Handle for the main switch on an underwater robot's rear cap, turned by a wet, gloved hand.

- Heights are from the cap's outer face, on the switch's axis.
- Spindle: 6 mm across, from 10 to 26 mm high, with a 2.4 mm cross hole at 19 mm.
- The switch's body below is 15 mm across and ends at 10 mm.
- Cable plugs stand on both sides, axes 23.8 mm away, 16 mm across and 32 mm high. Their leads bend away above that.
- The cap is drawn out aft with the knob on, through an opening that leaves 26 mm around the axis.
- Torque: up to 0.5 N m by hand.
- It must not come off under water. Salt water, sun.
- 60 a year.

Fingers can't get between the plugs, so the grip has to stand behind them. A stalk 15 mm across at its foot, and 12 mm higher up, carries a wing from 60 to 76 mm high. That leaves 28 mm above the plugs for the leads to bend.

The wing is 25 mm long and 6 mm wide, on a disc of 26 mm. A glove can turn it, and it passes the opening.

The bore is 6.3 mm for the 6 mm spindle. A 2.2 mm tapping screw goes through the spindle's cross hole and bites in the far wall, so one screw both drives the knob and keeps it on. At 0.5 N m it presses on the nylon with about 10 MPa.

Printed PA12 gives stalk, flare and wing in one piece that doesn't corrode. It is red, to be found quickly.

CAD program (CadQuery, mm):

```python
"""Switch knob. A stalk and a wing, pinned to the switch's spindle by a screw."""

import cadquery as cq

PILOT = {2.2: 1.7, 2.9: 2.3, 3.5: 2.7, 4.2: 3.2}  # for tapping screws
GAP = 0.3
SEAM = 0.5
SPINDLE_D, SPINDLE_Z, KNOB_PIN_Z, KNOB_Z, KNOB_WING = 6, (10, 26), 19, (60, 76), (26, 6)  # the switch's knob stands clear behind plugs and leads

(foot, top), (wing, end), hub = SPINDLE_Z, KNOB_Z, 7.5
pin = cq.Workplane("XZ", origin=(0, hub - 1, KNOB_PIN_Z))

knob = (
    cq.Workplane("XZ")
    .polyline([(0, foot + SEAM), (hub, foot + SEAM), (hub, top + 4), (6, top + 12), (6, wing - 5), (KNOB_WING[0] / 2, wing), (KNOB_WING[0] / 2, wing + 2), (0, wing + 2)])
    .close()
    .revolve(360, (0, 0, 0), (0, 1, 0))
)
knob = knob.union(
    cq.Workplane("XY", origin=(0, 0, wing + 2))
    .slot2D(KNOB_WING[0] - 1, KNOB_WING[1])
    .extrude(end - wing - 2)
)
knob = knob.cut(
    cq.Workplane("XY", origin=(0, 0, top + SEAM))
    .circle((SPINDLE_D + GAP) / 2)
    .extrude(-(top - foot + 1))
)
knob = knob.cut(pin.circle(5 / 2).extrude(-2))
knob = knob.cut(pin.circle(2.4 / 2).extrude(hub))
knob = knob.cut(pin.circle(PILOT[2.2] / 2).extrude(2 * hub))

result = knob
```
